This is the plate with which a toy robot kicks a 10 g, 36.6 mm ball. Datum: its hinge axis at mid-width; x to the robot's left.

- **Hinge:** two pins enter from outside at x = ±28.9. Their six-sided tips are 3.19 mm over corners and 4.5 long. The fork's inner faces are at x = ±29.3.
- **Cam:** axis 13.2 behind and 4.0 above the hinge, at x = 5.8. Its radius grows from 4.3 to 11.0, then drops. It works in a slot at least 2.8 wide.
- **Swing:** top 24.5° forward at the cam's peak, 11° back after the drop. There it rests on a fixed hump of radius 10.8 about the cam's axis, x = −10.6 to 23.
- **Spring:** 5 outside, 4.2 inside, level, at x = 12. When cocked, its end is 2.1 behind and 11.1 below the hinge, pushing forward with 3.3 N.

The floor is 38.5 below the hinge. If a child holds the flap, the stalled cam pushes with up to 70 N. Indoor use; 100,000 a year.

The flap must cover the ball's middle, 20.2 mm below the hinge, and survive the stalled cam. I mould it in ABS as a shallow tray, 57.8 by 47.1 mm and 5.5 deep with 1.3 mm walls, open at the back. Its lower edge is 31.3 below the hinge, so it clears the floor. A solid raised bar across its front, 10 to 18 below the hinge, would miss the 1.3 mm: at 3.3 thick it would sink and slow every shot. So the bar is hollowed from behind, 2.0 deep, over x = ±17.2 and from 11.3 to 16.7 below the hinge, and joined over x = ±9 to the hollow of the panel above. The spring's seat, with its cone, is a cross of 0.8 mm ribs that reaches down to the hollow's floor: a solid one would make the plate 4.8 thick there, and sink. The three dimples in the bar's front are 0.3 deep and leave 1.0 behind them; at 0.8 deep they would leave only 0.5. The raised apron round the bar, 7.5 to 27 below the hinge, would be 2.1 thick if solid, so it too is hollowed from behind, 0.8 deep and 1.3 inside its outline. Its slots leave 0.9.

The cam's finger has a round tip of radius 0.6, centred 10.7 from the hinge. It is about 1.7 wide there, to pass the slot. A bare finger would load the thin plate at one spot, so it runs into the top rim and on down the back as a web. The web is 2.0 thick at its foot, so a faint sink line may show on the front. The finger is weakest 6 mm behind the hinge: 70 N × 1.3 mm over 3.4 mm³ is 27 MPa, which ABS carries.

A separate nose of radius 1, at x = 15.5 to 18.5, lands on the hump, so the cam does not take the blow. The spring's seat is tilted 24.5° to stand square when cocked, with a cone to keep the coil centred. The 5.4 mm eyes have 3.0 mm holes that crush the pins' corners. The eyes' roots are solid and about 4 thick, the nose's is 3, so both will leave sink marks on the front.

The model, in build123d:

```python
"""Flap. Upright, about its pivot."""

import math
from build123d import *

WALL = 1.3
DRAFT = math.tan(math.radians(1))
RIB_DRAFT = math.tan(math.radians(0.7))
PEG = 3.0
FLAP_TILT = 24.5  # cocked, top forward
END_PLAY = 0.1
HEX_AT = 27.5
SEAM = 38.5
HUMP_R = 10.8
KICK_AXIS, KICK_SHIFT = (-22.3, 42.5), -23  # the cam's axis as (y, z) in the robot, where PIVOT lies too; the shift of its gears along x
CAM_THICK = 2.4
PIVOT = (-35.5, SEAM)
FLAP_EYE = 5.4
FLAP_EYE_X = (24.4, 28.9)
FLAP_DEPTH, FLAP_FLARE, FLAP_SWING = 5.5, 1.2, 35.5
FLAP = [(-22, -31.3), (22, -31.3), (28.9, -22.6), (28.9, 7.4), (21.3, 15.8), (-21.3, 15.8), (-28.9, 7.4), (-28.9, -22.6)]
FINGER_R, FINGER_ANGLE, FINGER_THICK, FINGER_NOSE = 11.3, 47, 1.8, 0.6  # its back and its round tip, about the pivot; the tip's radius
FINGER_WEB = [(2.5, 3.5), (WALL - FLAP_DEPTH, -17)]  # the finger runs out down the flap's back
SPRING_X = 12
SPRING_ARM = 11
SPRING_D = 5
SIDE = Plane.YZ  # u = y, v = z, level = x
FRONT = Plane.XZ  # u = x, v = z, level = -y
BACK = Plane((0, 0, 0), (-1, 0, 0), (0, 1, 0))  # u = -x, v = z, level = y


def step(point, length, angle):
    return point[0] + length * math.cos(math.radians(angle)), point[1] + length * math.sin(math.radians(angle))


def bearing(a, b):
    return math.degrees(math.atan2(b[1] - a[1], b[0] - a[0]))


CAM_X = HEX_AT + END_PLAY + KICK_SHIFT + CAM_THICK / 2
FINGER_TIP = step((0, 0), FINGER_R - FINGER_NOSE, FINGER_ANGLE)  # the centre of its round
SPRING_PAD = (WALL - FLAP_DEPTH + 1.5, -SPRING_ARM)


def rect(u0, u1, v0, v1, r=0):
    return [(u0, v0, r), (u1, v0, r), (u1, v1, r), (u0, v1, r)]


def outline(corners, inset=0.0):
    """A closed line through corners (u, v) or (u, v, radius), moved inward by inset: one size, or one for each edge."""
    points = [Vector(*c[:2]) for c in corners]
    insets = inset if isinstance(inset, list) else [inset] * len(points)
    ways = [(b - a).normalized() for a, b in zip(points, points[1:] + points[:1])]
    hand = math.copysign(1, sum(a.cross(b).Z for a, b in zip(points, points[1:] + points[:1])))
    ends = []
    for k, corner in enumerate(corners):
        before, after = ways[k - 1], ways[k]
        bend = before.cross(after).Z * hand
        point = points[k] + (after * insets[k - 1] - before * insets[k]) / bend
        if len(corner) < 3 or not corner[2]:
            ends.append([point])
            continue
        radius = max(corner[2] - math.copysign(1, bend) * min(insets[k - 1], insets[k]), 0.3)
        half = math.radians(before.get_angle(after)) / 2
        run = radius * math.tan(half)
        ends.append([point - before * run, point + (after - before).normalized() * radius * (1 / math.cos(half) - 1), point + after * run])
    edges = []
    for here, there in zip(ends, ends[1:] + ends[:1]):
        edges += [Edge.make_three_point_arc(*here)] if len(here) == 3 else []
        edges.append(Edge.make_line(here[-1], there[0]))
    return Wire(edges)


def block(plane, corners, *levels):
    """A ruled loft of one outline through (level, inset) pairs."""
    return Solid.make_loft([plane.offset(w) * outline(corners, inset) for w, inset in levels], ruled=True)


def slab(plane, corners, w0, w1, inset=0.0):
    return Solid.extrude(Face(plane.offset(w0) * outline(corners, inset)), plane.z_dir * (w1 - w0))


def drafted(plane, corners, wide, narrow, inset=0.0, draft=DRAFT):
    """An extrusion that has its outline at the level wide, and draft towards the level narrow."""
    return block(plane, corners, (wide, inset), (narrow, inset + draft * abs(narrow - wide)))


def ring(plane, at, profile):
    """A revolve of (radius, level) points about the plane's normal through at."""
    face = Face(Wire.make_polygon([plane.from_local_coords((at[0] + r, at[1], w)) for r, w in profile]))
    return Solid.revolve(face, 360, Axis(plane.from_local_coords(at), plane.z_dir))


def turned(plane, at, *levels):
    """A round solid through (level, diameter) pairs."""
    return ring(plane, at, [(0, levels[0][0]), *((d / 2, w) for w, d in levels), (0, levels[-1][0])])


def rod(plane, at, w0, w1, d):
    return turned(plane, at, (w0, d), (w1, d))


def post(plane, at, root, tip, d):
    """A boss or a cored hole, d across at its tip, with draft."""
    return turned(plane, at, (root, d + 2 * RIB_DRAFT * abs(tip - root)), (tip, d))


def bore(plane, at, mouth, floor, d, draft=0.0):
    """A hole for a pin or peg, d across behind its lead-in."""
    lead = math.copysign(0.3, floor - mouth)
    return turned(plane, at, (mouth - lead / 30, d + 0.6), (mouth + lead, d), (floor, d - 2 * draft * abs(floor - mouth - lead)))


def both_sides(*solids):
    return [*solids, *(solid.mirror(Plane.YZ) for solid in solids)]


O = (0, 0)


def flap_body(inset=0.0):
    return block(FRONT, FLAP, (-bool(inset), inset - FLAP_FLARE * bool(inset) / FLAP_DEPTH), (FLAP_DEPTH - inset, inset + FLAP_FLARE * (1 - inset / FLAP_DEPTH)))


def flap_eye_hole(side):
    return bore(SIDE, O, side * FLAP_EYE_X[1], side * (FLAP_EYE_X[0] - 0.3), PEG)


face, inner = FLAP_DEPTH, WALL - FLAP_DEPTH - 0.5
raised = lambda corners, high, bevel=0.3: block(FRONT, corners, (face - 0.5, 0), (face + high - bevel, 0.03), (face + high, bevel))
apron = [(-20.3, -27), (20.3, -27), (26, -20.6), (26, -7.5), (13.2, -7.5), (11, -10.5), (-11, -10.5), (-13.2, -7.5), (-26, -7.5), (-26, -20.6)]
panel = [(-10, -11.5), (10, -11.5), (12, -6), (12, 6.2, 1), (-12, 6.2, 1), (-12, -6)]
field = [(-19, -4), (19, -4), (19, 13.2), (8.4, 13.2), (7.6, 9.4), (-7.6, 9.4), (-8.4, 13.2), (-19, 13.2)]
hollow = [(-17.2, -16.7), (17.2, -16.7), (17.2, -11.3), (9, -11.3), (9, -7.5), (-9, -7.5), (-9, -11.3), (-17.2, -11.3)]  # behind the bar, and on into the panel's
released = FLAP_TILT - FLAP_SWING
nose = step(KICK_AXIS, HUMP_R + 1, 150)
stop = step(O, math.dist(PIVOT, nose), bearing(PIVOT, nose) - released)
with BuildPart() as flap:
    add([flap_body(), raised(field, 0.35, 0.2), raised(apron, 0.8), raised(panel, 2.2, 0.6), raised(rect(-18.5, 18.5, -18, -10), 2)])
    add([flap_body(WALL), block(FRONT, rect(-10.3, 10.3, -8, 4.5), (face - 2, 0), (face + 0.6, 0.1)),
         block(FRONT, hollow, (face - 3, 0), (face + 0.7, 0.1)), block(FRONT, apron, (face - 1.5, WALL), (face - 0.5, WALL + 0.1))], mode=Mode.SUBTRACT)
    add([slab(FRONT, rect(-2, 2, 6.6, 8.2), face - 0.6, face + 1), *(rod(FRONT, (x, -14), face + 1.7, face + 3, 1.3) for x in (-14, 0, 14)),
         *(slab(FRONT, rect(x - 0.6, x + 0.6, -25.3, -21.2, 0.5), face + 0.4, face + 2) for x in (k * 4.4 for k in range(-4, 5)))], mode=Mode.SUBTRACT)
    # eyes for the pins, the cam's finger, the stop and the spring's seat
    add(both_sides(rod(SIDE, O, *FLAP_EYE_X, FLAP_EYE), drafted(FRONT, rect(FLAP_EYE_X[0], FLAP_EYE_X[1] - 1.2, -FLAP_EYE / 2, FLAP_EYE / 2), 0, -inner, draft=-RIB_DRAFT)))
    add([flap_eye_hole(side) for side in (1, -1)], mode=Mode.SUBTRACT)
    with BuildSketch(SIDE.offset(CAM_X)):
        with BuildLine():
            under, back, top = step(FINGER_TIP, FINGER_NOSE, 310), step(O, FINGER_R, FINGER_ANGLE), step(O, FINGER_R, 88)
            rim, deep = FLAP[4][1] - WALL / 2, inner - 1.6
            ThreePointArc(under, step(FINGER_TIP, FINGER_NOSE, 0), back)
            ThreePointArc(back, step(O, FINGER_R, 65), top)
            Polyline(top, (0, rim), (inner, rim - 1), (inner, 5), (deep, 5), (deep, FINGER_WEB[-1][1]), *reversed(FINGER_WEB), under)
        make_face()
    blade = extrude(amount=FINGER_THICK, both=True, mode=Mode.PRIVATE)
    cheeks = drafted(BACK, rect(-CAM_X - FINGER_THICK / 2 - 0.1, -CAM_X + FINGER_THICK / 2 + 0.1, -20, 20), deep, FINGER_R, draft=RIB_DRAFT)
    add(blade & cheeks)
    add(slab(SIDE, [(inner, stop[1] - 1.15), (stop[0] + 1, stop[1] - 1, 0.99), (stop[0] + 1, stop[1] + 1, 0.99), (inner, stop[1] + 3.2)], 14, 20) & drafted(BACK, rect(-18.5, -15.5, 0, 20), inner, 5))
    seat = Plane((SPRING_X, *SPRING_PAD), (1, 0, 0), (0, *step(O, 1, -FLAP_TILT)))
    # seat and cone are a cross of ribs: one along the bar's upper wall, one down to the hollow's floor, one up on the plate
    u, v = -SPRING_X, SPRING_PAD[1] + 0.2
    for corners, root in ((rect(u - 4, u + 4, v - 0.4, v + 0.4), deep), (rect(u - 0.4, u + 0.4, v - 4, v + 0.2), deep), (rect(u - 0.4, u + 0.4, v - 0.2, v + 4), inner)):
        arm = drafted(BACK, corners, root, 2, draft=RIB_DRAFT)
        add((post(BACK, (-SPRING_X, SPRING_PAD[1]), deep - 1, 1, SPRING_D + 0.6) & arm).solid().split(seat, Keep.BOTTOM))
        add(turned(seat, O, (-0.2, 4), (2.8, 0.9)) & arm)

result = flap.part
```
